Two screws lock a dovetail slide on a prosthetic leg, and something must stand between their tips and the titanium rail. Design that piece; 1,500 a year.

Take the rail's deck as zero height.
- Rail: 9.5 mm high, flank leaning out at 14° from upright, 2.5 mm radius at its root. Its top edge leans back from 7.8 mm up.
- Screws: square to the flank, 10 mm apart, meeting it 7 mm up. Each has a flat point 5.5 mm across, at 45 HRC, and presses with 9.4 kN.
- Room: a pocket in the receiver's jaw, 30 mm long with round ends of 4 mm radius, and 2.8 mm deep from the flank. It is open towards the deck. From 5.4 mm up, its back curves in at 4 mm radius and meets the line of the flank 9.8 mm up.

When the screws are backed off, the piece stays in the pocket and the slide moves 11 mm each way past it. It sees sweat, and is locked and freed at each fitting.

A screw turned straight against the rail would scour it and put 9.4 kN on a 5.5 mm point, about 395 MPa. A flat bar between them takes the turning and spreads the force.

I saw it from flat 420 stainless and harden it to 48 HRC, a little above the screws' points, so they do not sink in. Tempering at 300 °C stays below the heat that embrittles it.

It is 22 mm long, which spans both points, 7 mm high and 2 mm thick, which leaves it loose in a 2.8 mm pocket. The lower half of the face on the rail is bevelled at 25° to clear the root radius. That leaves a land 3.5 mm high. With the gib resting on the rail's root, the screws' axes meet the land 0.64 mm below its top edge. About a third of each point stands above the gib, but the force falls within the land, so the gib does not tip. The rail's flank meets the whole land and bears 18.8 kN / (22 × 3.5 mm) = 244 MPa. Loosened, the gib drops on to the rail's root and stays captive.

The part in CadQuery (millimetres):

```python
"""Gib. Origin: on the rail's flank, midway between the screws' axes and 7 mm above the deck; y runs up the flank, z out along the screws."""

from math import radians, tan
import cadquery as cq

GIB_L, GIB_H, GIB_T, GIB_DROP = 22, 7, 2, 2.5  # GIB_DROP: from the screws' axes down to its middle, as drawn; loosened, it drops 0.36 more, on to the rail's root
GIB_BEVEL, GIB_BEVEL_ANGLE = 3.5, 25  # clears the rail's root

low, high = -GIB_DROP - GIB_H / 2, GIB_H / 2 - GIB_DROP
result = (
    cq.Workplane("YZ")
    .polyline([
        (low + GIB_BEVEL, 0),
        (high, 0),
        (high, GIB_T),
        (low, GIB_T),
        (low, GIB_BEVEL * tan(radians(GIB_BEVEL_ANGLE))),
    ])
    .close()
    .extrude(GIB_L / 2, both=True)
)
```
